Four touch pads sit in the skirt of a lobby robot and halt it when pressed: 80 a year. All distances are from the robot's vertical axis, at the pad's mid-height.

- Skirt: 3 mm wall, outside radius 242 mm, leaning in 2° upward. Its window is a lens 27 mm high whose arcs would meet 88 mm apart, with ends rounded to 6 mm.
- Bridge behind it: two 5.5 mm bores, 34 mm apart, from 221 to 226 mm. At 226 mm they open into seats for two 8 mm springs, 10 mm long as fitted, which push the pad out with 8 N.
- End stops: two faces at 230 mm, from 30 to 35 mm to each side and 10 mm high.
- Switch: a light beam at 224 mm, across a 5 mm slot in the middle.

The pad stands 3 mm proud, trips after 1 mm and travels 4 mm. The skirt must take any hard blow. The pad shows, and is painted.

Cushion, flange, guides and switch flag are one piece. They all draw along the pins, so a plain two-part mould could form them, but 80 a year would not pay for it; I print it in PA12, then fill, sand and paint it.

The face is domed and reaches 245 mm, 3 mm proud. It clears the window by 0.3 mm all round. Behind the wall a flange about 2 mm thick reaches 4 mm past the opening, so the springs cannot push the pad out; it goes in from inside.

The back has a flat at 234 mm, 70 mm wide, which meets the stops at 230 mm after exactly 4 mm. By then the face is 1 mm under the skin, so the skirt takes the blow of a wall or a post. It does not take every blow: a level bar 10 mm thick at mid-height would meet the skirt only near the window's ends, where it has curved back to 240 mm, and the face stops at 241 mm. That blow lands on the pad and its stops, so the need is missed there. No change to the pad cures it, as a small thing always fits the window: the bridge and its fixing must be made to bear a hard blow too.

Two 5 mm pins run through the 5.5 mm bores and keep the pad square. Round each pin a pocket 8.6 mm wide and 2 mm deep seats the spring. A flag 2 mm thick ends at 225 mm, 1 mm short of the beam, which sets the trip point without adjustment.

The part in build123d (millimetres):

```python
"""Bumper pad. A cushion that slides in its window on two pins. Its flange stops it behind the wall, and a flag on its back cuts the beam of a switch.
The origin is on the robot's axis at floor level; the pad faces -Y, and its mid-height is z = 60."""

import math
from build123d import *

def polar(radius, degrees):
    return radius * math.cos(math.radians(degrees)), radius * math.sin(math.radians(degrees))


def grid(x, y, at=(0, 0)):
    """The corners of an x by y rectangle about a point."""
    return [(at[0] + i * x / 2, at[1] + j * y / 2) for i in (-1, 1) for j in (-1, 1)]


WALL = 3
DRAFT = 2
BASE_Z, BASE_R = 38, 243
BUMPER_Z = 60
BUMPER_W = 76
BUMPER_H = 27
BUMPER_BACK, BUMPER_PIN, BUMPER_PINS = 234, 5, [(-17, BUMPER_Z), (17, BUMPER_Z)]  # a pad's flat back, from the robot's axis
BUMPER_TRIP = 1
BUMPER_SPRING_D = 8
BUMPER_FITTED = 10
BRIDGE = (221, 229)
BRIDGE_SEAT = 226
OPTO = (13.4, 16, 6)
BUMPER_SWITCH = Plane((0, -BRIDGE[0], BUMPER_Z), (1, 0, 0), (0, -1, 0)).location
FAR = 600


def rod(d, start, end):
    """A cylinder between two points."""
    way = Vector(end) - Vector(start)
    return Solid.make_cylinder(d / 2, way.length, Plane(start, z_dir=way))


def prism(sketch, plane, start, end):
    """A sketch on a plane, extruded from start to end along the plane's normal."""
    with BuildPart() as part:
        with BuildSketch(plane.offset(start)):
            add(sketch)
        extrude(amount=end - start)
    return part.part


def outline(points, radius=0, grow=0):
    """A polygon with rounded corners, grown all round."""
    area = sum(a[0] * b[1] - a[1] * b[0] for a, b in zip(points, [*points[1:], points[0]]))
    with BuildSketch() as shape:
        Polygon(*(points if area > 0 else points[::-1]), align=None)
        if radius:
            fillet(shape.vertices(), radius)
        if grow:
            offset(amount=grow)
    return shape.sketch


def turned(profile):
    """A solid of revolution about z from (diameter, z) corners."""
    with BuildPart() as part:
        with BuildSketch(Plane.XZ):
            add(outline([(d / 2, z) for d, z in profile]))
        revolve(axis=Axis.Z)
    return part.part


def common(first, *others, less=()):
    """What some shapes share, less some others."""
    with BuildPart() as part:
        add(first)
        for other in others:
            add(other, mode=Mode.INTERSECT)
        for other in less:
            add(other, mode=Mode.SUBTRACT)
    return part.part


def facing(turn):
    """An upright plane through the robot's axis that faces turn degrees round from the front."""
    return Plane((0, 0, 0), (*polar(1, turn), 0), (*polar(1, turn - 90), 0))


def base_radius(z):
    return BASE_R - (z - BASE_Z) * math.tan(math.radians(DRAFT))


def bumper_outline(grow=0):
    with BuildSketch() as oval:
        with BuildLine():
            for side in (-1, 1):
                ThreePointArc((-BUMPER_W / 2 - 6, BUMPER_Z), (0, BUMPER_Z + side * BUMPER_H / 2), (BUMPER_W / 2 + 6, BUMPER_Z))
        make_face()
        fillet(oval.vertices(), 6)
        if grow:
            offset(amount=grow)
    return oval.sketch


def base_cone(depth):
    """The straight lower wall of the base cover, depth under its skin."""
    return turned([(0, BASE_Z), (2 * (base_radius(BASE_Z) - depth), BASE_Z), (2 * (base_radius(100) - depth), 100), (0, 100)])


def panel(x, y, radius=4, at=(0, 0)):
    return outline([grid(x, y, at)[k] for k in (0, 2, 3, 1)], radius)


def pins(d, places, low, high):
    return [rod(d, (x, y, low), (x, y, high)) for x, y in places]


def slab(x, y, low, high, radius=0, at=(0, 0)):
    return prism(panel(x, y, radius, at), Plane.XY, low, high)


with BuildPart() as pad:
    with BuildSketch(Plane.XZ):
        with Locations((base_radius(BUMPER_Z) - 5, BUMPER_Z)):
            Ellipse(8, BUMPER_H / 2 + 1)
    revolve(axis=Axis.Z)
    add(prism(bumper_outline(-0.3), facing(0), 200, FAR), mode=Mode.INTERSECT)
    add(common(prism(bumper_outline(4), facing(0), 200, FAR), base_cone(WALL + 0.02)))
    add(base_cone(WALL + 2), mode=Mode.SUBTRACT)
    add(common(prism(panel(BUMPER_W - 6, 12, 0, (0, BUMPER_Z)), facing(0), BUMPER_BACK, FAR), base_cone(WALL + 1)))
    add([facing(0) * seat for seat in pins(BUMPER_SPRING_D + 0.6, BUMPER_PINS, BUMPER_BACK, BRIDGE_SEAT + BUMPER_FITTED)], mode=Mode.SUBTRACT)
    add([facing(0) * pin for pin in pins(BUMPER_PIN, BUMPER_PINS, BRIDGE[0] - 0.5, BRIDGE_SEAT + BUMPER_FITTED)])
    chamfer(pad.edges().group_by(Axis.Y)[-1], 0.5)
    add(BUMPER_SWITCH * slab(2, 5, OPTO[2] / 2 + BUMPER_TRIP, BUMPER_BACK - BRIDGE[0]))

result = pad.part
```
